One small gear opens and closes both jaws of a robot gripper. It sits between two brass racks, 5.5 mm thick, whose pitch lines run 12 mm either side of its axis and whose teeth will be cut to suit it. The motor's shaft is 6 mm across with a 2 mm wide key that stands 3.8 mm from the axis. The key drives the gear, and retaining compound keeps it from sliding along the shaft. Each jaw travels 40 mm at 50 mm a second and presses with 70 N steadily, 140 N at peak, so the shaft gives up to 3.4 N m in either direction. The gripper works dry and indoors, and 150 are built a year.

A 24 mm pitch circle with module 1 gives 24 teeth, enough to avoid undercut at 20 degrees. The teeth are hobbed, and the face is 5.5 mm wide, the same as the racks.

At 140 N on a tooth the bending stress is about 140 / (5.5 × 1 × 0.34) = 75 MPa, which is modest. The key decides the material. It bears on only 0.8 mm of height in the gear, so 3.4 N m puts some 990 N on 4.4 mm², or about 225 MPa. C45 steel takes that with more in hand than brass or aluminium, and it runs well against brass racks. The surface is blackened against rust.

The keyway reaches 4 mm from the axis, 0.2 mm clear of the key's top, and leaves 6.75 mm of metal below the tooth roots. Each tooth is 0.1 mm thinner than half the pitch, so both racks can mesh without binding. Bore and tips have 0.3 mm chamfers.

The part in build123d (millimetres):

```python
"""Pinion. Its axis is Z; heights count from the gripper's mounting face on the robot, so the gear lies from 46 to 51.5."""

import math
from build123d import *

EDGE = 0.3
MODULE = 1
PINION_TEETH = 24
RACK_Z = (46, 51.5)
KEYWAY = (2, 4)
CUT = Mode.SUBTRACT


def polar(r, angle, z=0):
    return Vector(r * math.cos(math.radians(angle)), r * math.sin(math.radians(angle)), z)


def spaced(count, first=0):
    return [first + 360 * k / count for k in range(count)]


def annulus(r0, r1, z0, z1):
    return [(r0, z0), (r1, z0), (r1, z1), (r0, z1)]


def broken(profile, edge=EDGE):
    """The half section of a turned piece, anticlockwise, with its outside corners chamfered."""
    points = [Vector(p) for p in profile]
    if sum(a.cross(b).Z for a, b in zip(points, points[1:] + points[:1])) < 0:
        points.reverse()
    out = []
    for a, b, c in zip(points[-1:] + points, points, points[1:] + points[:1]):
        u, v = (b - a).normalized(), (c - b).normalized()
        size = min(edge, 0.4 * (b - a).length, 0.4 * (c - b).length)
        out += [b - u * size, b + v * size] if edge and b.X and u.cross(v).Z > 0.95 else [b]
    return [(p.X, p.Y) for p in out]


def spun(profile, edge=EDGE):
    return Solid.revolve(Face(Wire.make_polygon([(r, 0, z) for r, z in broken(profile, edge)])), 360, Axis.Z)


def finished(builder, **features):
    """The piece as a solid, with the given features noted on it."""
    piece = Part(builder.part.solids())
    vars(piece).update(features)
    return piece


pitch_r, angle = MODULE * PINION_TEETH / 2, math.radians(20)
base_r = pitch_r * math.cos(angle)
involute = lambda r: math.tan(math.acos(base_r / r)) - math.acos(base_r / r)
half = lambda r: math.degrees((math.pi * MODULE / 2 - 0.1) / (2 * pitch_r) + involute(pitch_r) - involute(r))
radii, root_r, step = (base_r, pitch_r, pitch_r + MODULE), pitch_r - 1.25 * MODULE, 360 / PINION_TEETH
with BuildPart() as pinion:
    with BuildSketch(Plane.XY.offset(RACK_Z[0])):
        with BuildLine():
            for a in spaced(PINION_TEETH):
                for way in (1, -1):
                    ThreePointArc(*(polar(r, a + way * half(r)) for r in radii))
                Line(*(polar(radii[2], a + way * half(radii[2])) for way in (1, -1)))
                Polyline(polar(base_r, a + half(base_r)), polar(root_r, a + half(base_r) + 1), polar(root_r, a + step - half(base_r) - 1), polar(base_r, a + step - half(base_r)))
        make_face()
        Circle(3, mode=CUT)
        Rectangle(*KEYWAY[::-1], align=(Align.MIN, Align.CENTER), mode=CUT)
    extrude(amount=RACK_Z[1] - RACK_Z[0])
    add([spun([(0, z + way * (3 + EDGE)), (3 + EDGE, z), (0, z)], 0) for z, way in zip(RACK_Z, (1, -1))], mode=CUT)
    add([spun([(radii[2] - EDGE, z), (radii[2] + 1, z), (radii[2] + 1, z + way * (1 + EDGE))], 0) for z, way in zip(RACK_Z, (1, -1))], mode=CUT)

result = finished(pinion, profile=broken(annulus(3, radii[2], *RACK_Z)), holes=[])
```
